In a robot's ankle a crank moves the foot through a link with a ball joint at each end. Design the piece between the two ball joints.

The ball centres are 64 mm apart. Both joints are bought rod ends with a female M5 thread. The mouth of the thread is 22 mm from the ball's centre, and the thread is 10 mm deep. A lock nut 2.7 mm thick sits against each. The length must be adjustable by a little when the ankle is zeroed.

The drive's peak of 25.4 N m on a 41 mm crank gives 620 N while the crank is square to the link, and 890 N at the low end of its swing, where the link passes only 28.5 mm from the crank's axis. The load comes in push and in pull, changing with every step. The piece is in plain view in front of the ankle. Quantity: 6,000 a year.

A straight link that is only pushed and pulled needs no more than a rod. I cut it from bright C45 bar of 5 mm, the size of the thread, so nothing has to be turned down.

Its length is 64 − 2 × (22 − 9) = 38 mm. That puts 9 mm of thread into each rod end and leaves 1 mm of depth to screw further in. Between the rod ends 20 mm stay free, of which the nuts take 5.4.

The weakest section is the thread's core, 4.0 mm across: 890 N on 12.7 mm² is 70 MPa. A cut thread in drawn C45 stands about 100 MPa of reversing load without end (0.4 × 750 MPa, over a notch factor of 3). Even if the whole length had only that core, it would stand more than five times the load before it buckled.

Both ends have a 0.5 mm chamfer to start the thread. The rod is blackened against rust, as it can be seen and touched.

The part in build123d (millimetres):

```python
"""Short push rod."""

import math
from build123d import *

SHIN = 213
ANKLE_DRIVES = {-1: (-79, 0), 1: (-145, -9)}  # by the side of their cranks: along the shin, ahead of its axis
CRANK = 41
CRANK_REST = 12
ROD_FOOT = (33, -4)
ROD_END = 22
ROD_THREAD = 9


def polar(r, angle):
    return r * math.cos(math.radians(angle)), r * math.sin(math.radians(angle))


def rod_length(side):
    """Between the ball centres."""
    (x, y), (reach, down) = ANKLE_DRIVES[side], polar(CRANK, CRANK_REST)
    return round(math.dist((x - down, y + reach), (ROD_FOOT[1] - SHIN, ROD_FOOT[0])))


side = 1

with BuildPart() as rod:
    with Locations((0, 0, rod_length(side) / 2)):
        Cylinder(2.5, rod_length(side) - 2 * (ROD_END - ROD_THREAD))
    chamfer(rod.edges().filter_by(GeomType.CIRCLE), 0.5)

result = rod.part
```
